Design the terminal that brings 3 A at 250 V AC from a relay socket to a flexible 0.2 mm² copper lead, soldered on before assembly. Measured from the plug face of the moulded base, the tip is 6.8 mm below, and the socket accepts 2.2 to 2.6 mm of width at 0.5 mm thickness. The blade is pushed in from inside, through a slot 2.72 mm wide for the first 1 mm above the face, then 3.26 mm wide and 0.5 mm thick to the floor at 3 mm. It must stay put when the relay is plugged in and pulled out. Barriers on both sides leave at least 3.45 mm between them and are at least 7 mm high; a coil begins at 8.9 mm. Four go into each relay, 1.2 million a year.

The blade ends just above the floor, because a wire takes the current onward. Flat 0.5 mm brass, stamped and tin-plated, serves the socket spring and the solder joint alike.

Below the floor, a 2.6 mm plug end with rounded corners and an eye meets the socket. A 3.2 mm shoulder, from 1 to 3 mm up, sits on the slot's ledge against pulling. A lug raised 0.35 mm against the plug face holds against pushing. It is raised only once the blade is in the base: with it the blade measures 0.5 + 0.35 = 0.85 mm, too thick for the slot.

Above the floor I narrow the blade to 2.2 mm. The lead's end goes through a 1 mm hole at 4.7 mm, twice as wide as the strip is thick, so the punch is sturdy. Beside the hole 1.2 x 0.5 = 0.6 mm² remains, which is 5 A/mm² at 3 A. The top stops at 6 mm, so the barriers stand at least 1 mm higher than the blade and the coil is 2.9 mm away.

The part in build123d (millimetres):

```python
"""Common blade, with its lug raised as in the base. It lies flat: y is the height above the base's plug face, also for the sizes named Z."""

from build123d import *

FROM_Y = (Align.CENTER, Align.MIN)
BLADE_W = 2.6
BLADE_T = 0.5
BLADE_OUT = 6.4
STANDOFF = 0.4  # ribs and bosses, which sit on the socket
TIP_Z, TIP_R = -STANDOFF - BLADE_OUT, 1.2
EYE_L, EYE_W, EYE_Z = 2.1, 1.2, -5
LUG_W, LUG_H, LUG_Z = 1.2, 0.35, -0.8
SHOULDER_W, SOLDER_W, SOLDER_TOP, SOLDER_HOLE_Z = 3.2, 2.2, 6, 4.7
FLANGE_T = 1
FLOOR_Z = 3
SHANK_D = 1


def blade_outline(top, hole, width=SHOULDER_W):
    """The plug end, a shoulder that seats inside the base, and a hole for the wire."""
    with BuildSketch() as outline:
        with Locations((0, TIP_Z)):
            Rectangle(BLADE_W, FLOOR_Z - TIP_Z, align=FROM_Y)
        with Locations((0, FLANGE_T)):
            Rectangle(SHOULDER_W, FLOOR_Z - FLANGE_T, align=FROM_Y)
            Rectangle(width, top - FLANGE_T, align=FROM_Y)
        fillet(outline.vertices().group_by(Axis.Y)[0], TIP_R)
        fillet(outline.vertices().group_by(Axis.Y)[-1], 0.6)
        with Locations((0, EYE_Z)):
            SlotOverall(EYE_L, EYE_W, rotation=90, mode=Mode.SUBTRACT)
        with Locations((0, hole)):
            Circle(SHANK_D / 2, mode=Mode.SUBTRACT)
    return outline.sketch


def solder_blank():
    return extrude(blade_outline(SOLDER_TOP, SOLDER_HOLE_Z, SOLDER_W), BLADE_T / 2, both=True)


blank = solder_blank()
face = 0

with BuildPart() as blade:
    add(blank)
    for level, mode in ((BLADE_T / 2, Mode.ADD), (-BLADE_T / 2, Mode.SUBTRACT)):
        with BuildSketch(Plane.YZ):
            with BuildLine():
                Polyline((LUG_Z, level), (face, level), (face, level + LUG_H))
                TangentArc((face, level + LUG_H), (LUG_Z, level), tangent=(-1, 0))
            make_face()
        extrude(amount=LUG_W / 2, both=True, mode=mode)

result = blade.part
```
